Below the worktop of a kiosk, a band of 6 mm acrylic strips and flexible light lines runs round two quarter-circle corners with an outer radius of 440 mm, and each corner needs a backing to which they are glued. Seen from the corner's centre, the backing spans 90° and meets straight backings of 9 mm plywood, flush on both faces, at its two ends; upright ribs 12 mm thick touch its inner face at 0, 30, 60 and 90°, and it fills the height from 795 mm above the floor to the subtop's underside at 970 mm. It stands indoors, gets knocks from bags and trolleys, and is needed 40 times a year.

Strips 6 mm thick on a 440 mm corner put the backing's outer face at 434 mm. With 9 mm plywood, as in the straight runs, the inner face lies at 425 mm and both joints are flush. Plywood also takes the same glue as the ribs.

The piece is a plain quarter ring, 175 mm high, bent from a sheet about 675 mm long. Bending strains the faces by 4.5 / 429.5, or 1%, so the sheet should be a bending grade with its face grain upright.

Between ribs the free arc is 425 × 0.524 − 12 = 211 mm, short enough for 9 mm plywood to take knocks without another stiffener. There are no holes: ribs, strips and light lines are all glued.

The part in build123d (millimetres):

```python
"""Corner backer, about the corner's centre; its lower edge, 795 above the floor, is at z = 0."""

import math
from build123d import *

TOP = 1000  # worktop above the floor
COUNTER_R = 440
SURFACE_T, PLY_T, THIN_PLY_T, SKIN_T = 12, 18, 9, 6
BAND_BOTTOM = 795
RAIL_TOP = TOP - SURFACE_T - PLY_T
Z = Vector(0, 0, 1)


def polar(r, angle):
    return r * math.cos(math.radians(angle)), r * math.sin(math.radians(angle))


def arc_band(middle, inner, outer, start, end, round_ends=False):
    """The face between two radii and two angles."""
    at = lambda r, a: Vector(*middle) + Vector(*polar(r, a))
    mean, half, between = (inner + outer) / 2, (outer - inner) / 2, (start + end) / 2
    edges = [Edge.make_three_point_arc(at(r, start), at(r, between), at(r, end)) for r in (inner, outer)]
    for a, turn in ((start, -90), (end, 90)):
        tip = at(mean, a) + Vector(*polar(half, a + turn))
        edges.append(Edge.make_three_point_arc(at(inner, a), tip, at(outer, a)) if round_ends else Edge.make_line(at(inner, a), at(outer, a)))
    return Face(Wire(edges))


BACKER_H = RAIL_TOP - BAND_BOTTOM
BACKER_R = COUNTER_R - SKIN_T - THIN_PLY_T

with BuildPart() as backer:
    extrude(arc_band((0, 0), BACKER_R, BACKER_R + THIN_PLY_T, 0, 90), BACKER_H, dir=Z)

result = backer.part
```
